Behind the connector panel of a robot's base, wires and air hoses gather into a 15 mm bundle that leaves through a conduit fitting, and someone will sooner or later tug that conduit with about 50 N. This part must take the tug before it reaches the solder joints. The panel's inner face is the datum, with two M3 threads 14 mm apart and 3 mm deep; the bundle is to be held 39 mm in from the panel, square to it, centred between them and 22 mm above them. From there it rises to the fitting, whose centre is 36 mm above the threads, and whose lock nut comes down to 15 mm above them and is 4 mm thick. It works indoors in a closed box, 800 a year.

The bundle needs a shelf under it and a foot on the panel, which is an angle of 2 mm S235: laser cut, bent once, tumbled and zinc plated.

The foot stands flat on the panel with two 3.4 mm holes. The shelf's upper face is 14 mm above them, which puts a 15 mm bundle at its 22 mm height and keeps the bend about 1 mm under the lock nut. The shelf reaches 47 mm inward. Two slots of 3 × 8 mm, 14 mm apart, lie 39 mm from the panel, so a cable tie goes round bundle and sheet together.

At 26 mm wide the sheet keeps 4.5 mm outside each slot. A 50 N tug pulls from the tie up toward the fitting's centre, on a line that passes 34 mm from the screws; across the foot at its two holes that is 50 × 34 / 12.8 mm³ = 133 MPa, still under the yield of 235 MPa.

The part in build123d (millimetres):

```python
"""Tie bracket. The strain relief behind the rear panel.

The panel's inner face lies at x = 131 and its two threads at z = 120; x points out of the box, z up.
"""

from build123d import *

CLEAR = {2: 2.4, 2.5: 2.9, 3: 3.4, 4: 4.5, 5: 5.5, 6: 6.6}
BOX_X = 131
SHEET_T = 3
BEND_R = 3
THIN_T, THIN_R = 2, 2  # the sheet of the harness's brackets
TIE_SLOT, TIE_PAST = (3, 8, 7), 13  # a pair of slots: width, length, half their distance; the sheet round them
SHELF_Z, SHELF_TIE_X, SHELF_LOW, SHELF_BOLTS = 134, 92, 114, [(-7, 120), (7, 120)]


def facing_rear(points, x):
    """Places on a wall across x, given by y and z: their own z points to the rear, their own y up."""
    return [Plane.YZ.offset(x).location * Pos(p[0], p[1]) for p in points]


def bent_section(points, plane, t=SHEET_T, radius=BEND_R):
    """The section of a bent sheet whose middle runs through the points."""
    with BuildSketch(plane, mode=Mode.PRIVATE) as sketch:
        with BuildLine():
            FilletPolyline(*points, radius=radius + t / 2)
        trace(line_width=t)
    return sketch.sketch


def tie_slots(plane):
    """The two slots of a cable tie, for a bundle along the plane's y."""
    width, length, half = TIE_SLOT
    with BuildSketch(plane, mode=Mode.PRIVATE) as slots:
        with GridLocations(2 * half, 0, 2, 1):
            Rectangle(width, length)
    return slots.sketch


x, z = BOX_X - THIN_T / 2, SHELF_Z - THIN_T / 2
with BuildPart() as bracket:
    extrude(bent_section([(x, SHELF_LOW), (x, z), (SHELF_TIE_X - TIE_SLOT[1], z)], Plane.XZ, THIN_T, THIN_R), TIE_PAST, both=True)
    extrude(tie_slots(Plane(origin=(SHELF_TIE_X, 0, z), x_dir=(0, 1, 0))), THIN_T, both=True, mode=Mode.SUBTRACT)
    with Locations(facing_rear(SHELF_BOLTS, BOX_X)):
        Hole(CLEAR[3] / 2)

result = bracket.part
```
